- Two of these lead a drive sled's card edge into its socket, and stop a sled that is put in upside down.
- Each stands on a steel wall 1.21 mm thick, at a 3.2 mm hole. Datum: the wall's front face, on the hole's axis.
- The sled's rear plate has an eye on each pin's axis: one round, 5.8 mm, the other a slot 8 mm wide and 5.8 mm high, which takes up the drive's width. At home the plate's back is 3 mm before the datum. The sled may arrive 1 mm off.
- The card meets its socket 11 mm before home, and must be lined up by then.
- Upside down, the eye lies 4.3 mm above the pin's axis. The sled must then stop before the card touches.
- Worst push: 60 N, all on one pin.
- Room: 30 mm forward; a screw head lies 3.4 mm below the axis.
- Dry air, 6,000 a year.

Length does most of the work here. At 22 mm the tip enters the eye 19 mm before home. The taper takes 4 mm, so the full diameter is in the eye at 15 mm, 4 mm before the card meets its socket.

The tip is 2 mm across and the eye 5.8 mm, so it finds the eye up to 1.9 mm off axis, against the 1 mm expected. The 5 mm body then leaves 0.4 mm all round in the round eye, and 0.4 mm above and below and 1.5 mm to each side in the slot. It clears the screw head below by 0.9 mm.

Upside down, the tip's nearest edge is 4.3 - 1 = 3.3 mm below the eye's middle, outside the 2.9 mm half-height of either eye. It lands on solid plate, 8 mm before the card would touch. 60 N on the tip is 19 N/mm².

The pin is turned from free-cutting steel 11SMnPb30 and zinc coated. An M3 hole 7 mm deep in its foot takes a screw from behind the wall.

The part in CadQuery (millimetres):

```python
"""Guide pin. Leads the sled's card edge into its socket"""

import cadquery as cq

PIN_D = 5
PIN_L = 22
PIN_TAPER = 4
PIN_TIP = 2
PIN_TAP = 7

r = PIN_D / 2
pin = (
    cq.Workplane("XZ")
    .polyline([(0, 0), (r, 0), (r, PIN_L - PIN_TAPER), (PIN_TIP / 2, PIN_L), (0, PIN_L)])
    .close()
    .revolve(360, (0, 0, 0), (0, 1, 0))
    .faces("<Z")
    .workplane(origin=(0, 0, 0))
    .hole(3, PIN_TAP)
)

result = pin
```
